We need the fixed tube that leads a 30 mm cable bundle up through the middle of a robot's main swing joint and keeps the joint's grease away from it. Heights are from the underside of the iron plate that holds it.

- The plate's bore is 70 mm, from 0 to 24. The tube comes in from below.
- A hollow gear shaft with a 72 mm bore spins round it at up to 700 rpm, from 58 to 132.
- A 70 mm rubber lip seal in the turning housing runs on it from 148 to 158, at 119 deg/s, over 370 degrees back and forth.
- A turning plastic skirt, 73 mm inside, surrounds its top; stay below 174.

Each mouth will get a plastic liner with a 45 mm passage; leave that at least 5 mm of wall. There is no load beyond seal drag and cable rub. We build 300 a year.

The seal fixes the outside at 70 mm and the liners want a bore of at least 55. I take 60, which leaves a steel wall of 5 mm and gives the liners 7.5.

Drawn C45 tube is turned to length, 166 mm, so the top stands 8 mm above the seal and 8 below the limit. The lowest 24 mm measure 70.09 for a press fit in the plate. Above a short taper the outside drops to 69.9. That long part therefore slides freely through the plate's bore, and only the last 24 mm have to be pressed. It also leaves 1.05 mm all round inside the spinning shaft.

A lip that rubs to and fro on one narrow band would wear a groove in soft steel, so the outside is hard-chromed. It is ground after plating to the diameters above, and plunge-ground to Ra 0.2 to 0.8 where the lip runs, because turning marks would carry grease past it. The ends have 1.5 mm chamfers, except at the upper outside edge, which has to spread the lip as the housing comes down over it. A 1.5 mm chamfer at 45 degrees would narrow the tube only to 66.9 mm, and is too steep: it can nick the lip or fold it back. A shaft seal wants 15 to 30 degrees. That edge is therefore a cone 5 mm long that narrows to 66 mm, which is 21 degrees. The cone starts 3 mm above the seal.

Inside the cone's end, the bore's chamfer leaves a face 1.5 mm wide for the upper liner to rest on. That liner is in place before the housing comes down, so its designer is asked to keep its collar to 66 mm across at most. A wider one would overhang the cone and could catch the lip.

The part in build123d (millimetres):

```python
"""Cable tube, upright. The underside of its plate, from which the brief's heights count, lies at z = 212."""

import math
from build123d import *

LEAD = 0.5  # lead-in chamfer of turned edges and bores
RING_LEAD, RING_SLOPE = 3, 20  # of bores that an O-ring enters: depth, degrees
WAYS = {"+X": (1, 0, 0), "-X": (-1, 0, 0), "+Y": (0, 1, 0), "-Y": (0, -1, 0), "+Z": (0, 0, 1), "-Z": (0, 0, -1)}


def outline(corners):
    """A face bounded, anticlockwise, by corners (u, v) and by arcs (centre u, centre v, radius; negative if hollow) with their tangents."""
    if len(corners) == 1:
        return Pos(*corners[0][:2]) * Face(Wire.make_circle(corners[0][2]))
    rounds = [(Vector(*c[:2]), c[2] if len(c) > 2 else 0) for c in corners]
    pairs = list(zip(rounds, rounds[1:] + rounds[:1]))
    normals = [(b - a).normalized().rotate(Axis.Z, -math.degrees(math.acos((r - s) / (b - a).length))) for (a, r), (b, s) in pairs]
    edges = []
    for k, ((a, r), (b, s)) in enumerate(pairs):
        before, after = normals[k - 1], normals[k]
        if r:
            edges.append(Edge.make_tangent_arc(a + before * r, before.rotate(Axis.Z, 90), a + after * r))
        edges.append(Edge.make_line(a + after * r, b + after * s))
    return Face(Wire(edges))


def prism(plane, corners, start, end):
    return plane.location * Pos(0, 0, start) * Solid.extrude(outline(corners), (0, 0, end - start))


def facing(way, level, corners, depth=30):
    """What a cutter takes off above a flat seat."""
    plane, sign = {"X": Plane.YZ, "Y": Plane.XZ, "Z": Plane.XY}[way[1]], -1 if way[1] == "Y" else 1
    return prism(plane, corners, *sorted((sign * level, sign * (level + depth * (1 if way[0] == "+" else -1)))))


def steps(bore, rim):
    """The half section of a turned piece from its bore's and its rim's steps, each (radius, from z, to z), rising."""
    points = [p for r, a, b in rim for p in ((r, a), (r, b))] + [p for r, a, b in reversed(bore) for p in ((r, b), (r, a))]
    return [p for k, p in enumerate(points) if p != points[k - 1]]


def chamfered(profile, size=LEAD):
    """A half section with its outer square corners broken."""
    points = []
    for k, corner in enumerate(profile):
        here = Vector(*corner)
        into, onward = here - Vector(*profile[k - 1]), Vector(*profile[(k + 1) % len(profile)]) - here
        if corner[0] and into.normalized().cross(onward.normalized()).Z > 0.99 and min(into.length, onward.length) > 2.1 * size:
            points += [tuple(here - into.normalized() * size)[:2], tuple(here + onward.normalized() * size)[:2]]
        else:
            points.append(corner)
    return points


def section(profile, size=LEAD):
    return Plane.XZ * outline(chamfered(profile, size) if size else profile)


def mouths(way, level, spots):
    k = "XYZ".index(way[1])
    return [Plane((*spot[:k], level, *spot[k:]), z_dir=WAYS[way]).location for spot in spots]


def cutters(features):
    """What a list of hole features takes out. A blind thread has three pitches of tap drill below it, and a reamed hole a run-out."""
    solids = []
    for hole in features:
        r, deep = hole.d / 2, hole.depth
        if hole.kind == "slot":
            solids.append(facing(hole.way, hole.level, [(*end, r) for end in hole.spots], -deep))
            continue
        profile = [(0, -deep), (r, -deep), (r, 0), (0, 0)]
        if hole.kind == "tap":
            core, end = r - hole.pitch / 2, deep + 3 * hole.pitch
            profile = [(0, -end), (core, -end), (core, -deep), *profile[1:]]
        elif hole.kind == "bore":
            profile[2:3] = [(r, -RING_LEAD), (r + RING_LEAD * math.tan(math.radians(RING_SLOPE)), 0)] if hole.ring else [(r, -LEAD), (r + LEAD, 0)]
        elif hole.kind == "ream":
            profile[:2] = [(0, -deep - 2), (r - 0.1, -deep - 2), (r - 0.1, -deep - 1), (r, -deep - 1)]
        elif hole.kind == "mark":
            profile[0] = (0, -deep - 0.6 * r)
        elif hole.kind == "countersink":
            profile = [(0, -r), (r, 0), (0, 0)]
        tool = Solid.revolve(section(profile, 0), 360, Axis.Z)
        solids += [place * tool for place in mouths(hole.way, hole.level, hole.spots)]
    return solids


def cut_holes(features):
    for feature in features:
        add(cutters([feature]), mode=Mode.SUBTRACT)


J1_PLATE_LOW = 212
J1_FLOOR = 236
TUBE_R, TUBE_BORE_R = 35, 30
ROOF = 374
TUBE_TOP = ROOF + 4
LIP_CONE_L, LIP_CONE_R = 5, 33  # the cone that spreads the seal's lip: length, radius at the top
lead = 1.5
# The cone leaves the end face too narrow for chamfered(), so the bore's upper chamfer is drawn here
CABLE_TUBE = steps([(TUBE_BORE_R, J1_PLATE_LOW, TUBE_TOP - lead), (TUBE_BORE_R + lead, TUBE_TOP, TUBE_TOP)],
                   [(TUBE_R + 0.045, J1_PLATE_LOW, J1_FLOOR), (TUBE_R - 0.05, J1_FLOOR + 2, TUBE_TOP - LIP_CONE_L), (LIP_CONE_R, TUBE_TOP, TUBE_TOP)])
profile = CABLE_TUBE
holes = ()

with BuildPart() as piece:
    revolve(section(profile, lead), Axis.Z)
    cut_holes(holes)

result = piece.part
```
